When the power fails, a holding brake clamps a lined disc between a sprung plate and a fixed one. Your part is the fixed one.

Take the shaft axis and the face that the lining touches as datums. The lining is a ring from 36 to 43 in diameter and presses with 131 N, which puts 0.9 N m on the plate. The disc's boss, 29 across, passes through the plate and turns with the shaft.

Behind the friction face stand three tubular spacers, 4 outside, 2.2 bore and 6.8 long, at radius 24.4 and at 90°, 210° and 330°. They rest on a steel cup with an M2 thread, 4 deep, under each. Two 0.9 leads, 1.6 apart, come forward at radius 25 and 150°, and must be held there clear of the disc.

The housing's bore is 57. In front, a frame ring of radius 26.7 to 28.5 ends 2.5 from the friction face. The space is dry and reaches 105 °C. Yearly need: 20,000.

The plate has to stay flat under 131 N while held at only three points. I blank it from DC01 steel, drill the screw holes in a jig, grind both faces to leave 2 mm, and nickel plate it.

Each third of the load acts 16.3 from the axis on average, but its spacer stands at 24.4. That bends the ring midway between spacers by 43.7 x 8.1 / √3 = 204 N mm. At a notch, where 6.8 of width is left, the stress is 6 x 204 / (6.8 x 2²) = 45 MPa, which is low for this steel. The frame ring in front is still 0.5 away.

The 30.5 bore clears the turning boss by 0.75 a side. The outside is 56, inside the 57 housing. Three 2.4 holes pass M2 x 12 screws, which reach 3.2 into the cup.

A 4.15 wide open notch takes the two leads, which are glued in it. Its root lies 0.5 outside the lining. Three such notches, midway between the holes, let the plate go on in any of three positions.

CAD program (build123d, mm):

```python
"""Fixed plate. The lining touches the face at z = 2; the spacers and the cup lie beyond it, towards +z."""

from build123d import *

CLEAR = {2: 2.4, 3: 3.4}
BRAKE_D = 56
BRAKE_CIRCLE_R = 24.4
FIXED_T = 2
FIXED_BORE = 30.5
NOTCH_W = 4.15
SPACER_ANGLE = 90
LEAD_ANGLE = 150


def brake_plate(bore, thickness, notches):
    with BuildPart() as plate:
        with BuildSketch() as blank:
            Circle(BRAKE_D / 2)
            with PolarLocations(BRAKE_CIRCLE_R + NOTCH_W - 0.3, notches, LEAD_ANGLE):
                SlotCenterToCenter(2 * NOTCH_W, NOTCH_W, mode=Mode.SUBTRACT)
            fillet(blank.vertices().filter_by(lambda v: BRAKE_CIRCLE_R + 2 < Vector(v).length and abs(v.Y) > 1), 1.5)
            Circle(bore / 2, mode=Mode.SUBTRACT)
        extrude(amount=thickness)
    return plate.part


with BuildPart() as plate:
    add(brake_plate(FIXED_BORE, FIXED_T, 3))
    with PolarLocations(BRAKE_CIRCLE_R, 3, SPACER_ANGLE):
        Hole(CLEAR[2] / 2)

result = plate.part
```
